A 42 kg circuit breaker has to stand across two rails in a steel cabinet. Please design what it stands on.

Datum: the breaker's centre line, its front face, and the top of the rails; x across, y to the rear.

- Rails: 40 mm square steel tube with 2 mm walls, along x from −430 to 310. One covers y = −2 to 38, the other y = 193 to 233. You may weld to them.
- Breaker: its feet are 6 mm thick and cover x = ±183, y = 30 to 203. Four M8 × 16 bolts go in from above at x = ±170, y = 68 and 163. Nobody can hold a nut underneath.
- Its underside may lie up to 15 mm above the rails.
- A removable cover lies at y = −2; stay behind it.

Switching jolts make the load 1.2 kN. Dry indoor air. One per station, 300 a year.

With no access from below, the threads must be in the shelf itself, and they decide its thickness. An 8 mm plate gives M8 a full diameter of thread. The bolts reach 10 mm below the feet, so their tips come out 2 mm, between the rails, where nothing is in the way.

Strength is no issue. Across the 155 mm between the rails, 1.2 kN gives 1,200 × 155 / 4 = 46,500 N mm, and 400 × 8² / 6 = 4,267 mm³ brings that to 11 MPa.

The plate measures 400 × 217 mm, a little wider than the feet. It laps the front rail by 30 mm and the rear one by 32 mm. A strip of 10 and 8 mm stays bare on each rail for a fillet weld, and the front edge keeps clear of the cover.

Mild steel S235 matches the rails for welding. The plate is laser-cut and tapped, then powder-coated with the frame.

The model, in OpenSCAD:

```openscad
// Breaker shelf. z = 0 is its top, where the breaker stands, 8 above the top of the rails;
// x = 0 and y = 0 are the breaker's centre line and front face.

$fn = 96;

eps = 0.01;

main_y = [92, 325];
shelf_t = 8;
main_bolts = [for (x = [-170, 170], y = [160, 255]) [x, y]];

width = 400;
bolt_d = 8;

difference() {
    translate([-width / 2, 8, -shelf_t])
        cube([width, main_y[1] - main_y[0] - 16, shelf_t]);

    for (p = main_bolts)
        translate([p[0], p[1] - main_y[0], -shelf_t - eps])
            cylinder(d = bolt_d, h = shelf_t + 2 * eps);
}
```
